- Closes the inboard side of a robot's hub motor and turns with the wheel.
- Distances run inboard from the wheel's middle plane.
- Drum: mouth at 17 mm, bore 98 mm, outside 114 mm, eight M3 threads on a 105 mm circle. The magnets inside end at 11 mm.
- Standing windings reach 13 mm, at radius 36 to 42 mm.
- Bearing 17 × 35 × 10 mm, from 14.5 to 24.5 mm, on a standing axle. A shaft seal 17 × 28 × 4 mm belongs beyond it.
- Encoder magnet ring, 50 × 36 × 3 mm, with its face at 12.5 mm.
- Roller ring: 2.5 mm steel, bore 64.2 mm, seated at 20.5 mm, four M4 screws on an 86 mm circle.
- The frame's wall begins at 29 mm, with an opening 50 mm wide round the axle.
- Load: up to 500 N on the bearing, 12 Nm peak. Dust must stay out.

Bearing, drum and roller ring must all run true to each other, so their seats are turned on one piece of 6061. It is anodised, with the fits masked.

A 97.96 mm spigot centres the shield in the drum. Its groove holds a 1.5 mm O-ring in a 1.2 mm gap, a squeeze of 20 %. Eight countersunk M3 screws leave the face flat for the roller ring, which sits on a 64 mm pilot.

The load always points down while the bearing's outer ring turns, so that ring would creep in a loose seat. The seat is 34.98 mm for a press fit. Behind it, a 28 mm bore takes the seal.

The web is 6 mm thick, which gives the M4 screws 5.5 mm of thread and stays 1.5 mm off the windings. The M4 holes run through it into the motor, so their screws go in with threadlocker, which also keeps the dust out. A shallow recess centres the encoder's magnet ring. The boss round bearing and seal is 44 mm across, so it can enter the wall's opening with 3 mm a side.

CAD program (build123d, mm):

```python
"""End shield. z = 0 is the wheel's middle plane and z runs outboard, so distances inboard are negative."""

import math
from build123d import *

RING_T = 2.5
RING_Z = 20.5
PILOT_D = 64
RING_SCREW_R = 43
SHIELD_SCREW_R = 52.5
DRUM_R = 57
ROTOR_R = 49
STACK = 20
CAVITY = 14.5
MOUTH = -17
INNER_BEARING = (17, 35, 10)
INNER_BEARING_Z = -24.5
SEAL = (17, 28, 4)
SHIELD_END = -30
O_RING_Z = -14.25
TIGHT = 0.01
CLEAR = {3: 3.4, 4: 4.5, 5: 5.5, 6: 6.6}
LOW = (Align.CENTER, Align.CENTER, Align.MIN)


def circle_of(radius, count, start=0):
    return [(radius * math.cos(a), radius * math.sin(a)) for a in (math.radians(start + 360 * k / count) for k in range(count))]


def half_section(points):
    """Half section (radius, z) of a round piece."""
    with BuildSketch(Plane.XZ) as section:
        with BuildLine():
            Polyline(*points, close=True)
        make_face()
    return section.sketch


def countersunk(m):
    CounterSinkHole(CLEAR[m] / 2, 1.12 * m, counter_sink_angle=90)


def pierce(plane, points, d, length):
    """Holes from the plane along its normal."""
    if points:
        with Locations(*[plane * Pos(*p) for p in points]):
            Cylinder(d / 2, length, align=LOW, mode=Mode.SUBTRACT)


def make_ring(bore, outside, width, z=0):
    with BuildPart() as ring:
        with BuildSketch(Plane.XY.offset(z)):
            Circle(outside / 2)
            Circle(bore / 2, mode=Mode.SUBTRACT)
        extrude(amount=width)
    return ring.part


RING_BOLTS = circle_of(RING_SCREW_R, 4, 45)
SHIELD_BOLTS = circle_of(SHIELD_SCREW_R, 8, 0)
RING_FACE = RING_Z + RING_T
ROTOR_Z = STACK / 2 + 1
SPIGOT_R, SPIGOT_END, GROOVE_R, GROOVE_W, MAGNET_RING = ROTOR_R - 0.02, -ROTOR_Z - 0.5, 47.8, 2.15, (36, 50, 3)
SHIELD_SPIGOT = [(SPIGOT_R - 0.5, SPIGOT_END), (SPIGOT_R, SPIGOT_END - 0.8), (SPIGOT_R, MOUTH), (DRUM_R, MOUTH), (DRUM_R, -RING_Z)]
SHIELD_BACK = [(21, SHIELD_END), (22, SHIELD_END + 1), (22, -RING_FACE), (PILOT_D / 2 - 0.5, -RING_FACE), (PILOT_D / 2, 0.5 - RING_FACE),
               (PILOT_D / 2, -RING_Z), (DRUM_R, -RING_Z)]
SHIELD_INSIDE = [(45.5, SPIGOT_END), (45.5, -CAVITY), (MAGNET_RING[1] / 2 + 0.05, -CAVITY), (MAGNET_RING[1] / 2 + 0.05, -CAVITY - 1),
                 (INNER_BEARING[1] / 2 + 0.5, -CAVITY - 1), (INNER_BEARING[1] / 2 - TIGHT, -CAVITY - 1.5),
                 (INNER_BEARING[1] / 2 - TIGHT, INNER_BEARING_Z), (SEAL[1] / 2 + 0.5, INNER_BEARING_Z), (SEAL[1] / 2, INNER_BEARING_Z - 0.5),
                 (SEAL[1] / 2, SHIELD_END)]

with BuildPart() as shield:
    revolve(half_section(SHIELD_SPIGOT + SHIELD_BACK[-2::-1] + SHIELD_INSIDE[::-1]))
    add(make_ring(2 * GROOVE_R, 2 * ROTOR_R, GROOVE_W, O_RING_Z - GROOVE_W / 2), mode=Mode.SUBTRACT)
    pierce(Plane.XY.offset(-RING_Z), RING_BOLTS, 4, RING_Z - CAVITY)
    with Locations(*[Pos(*p, -RING_Z) * Rot(180, 0, 0) for p in SHIELD_BOLTS]):
        countersunk(3)

result = shield.part
```
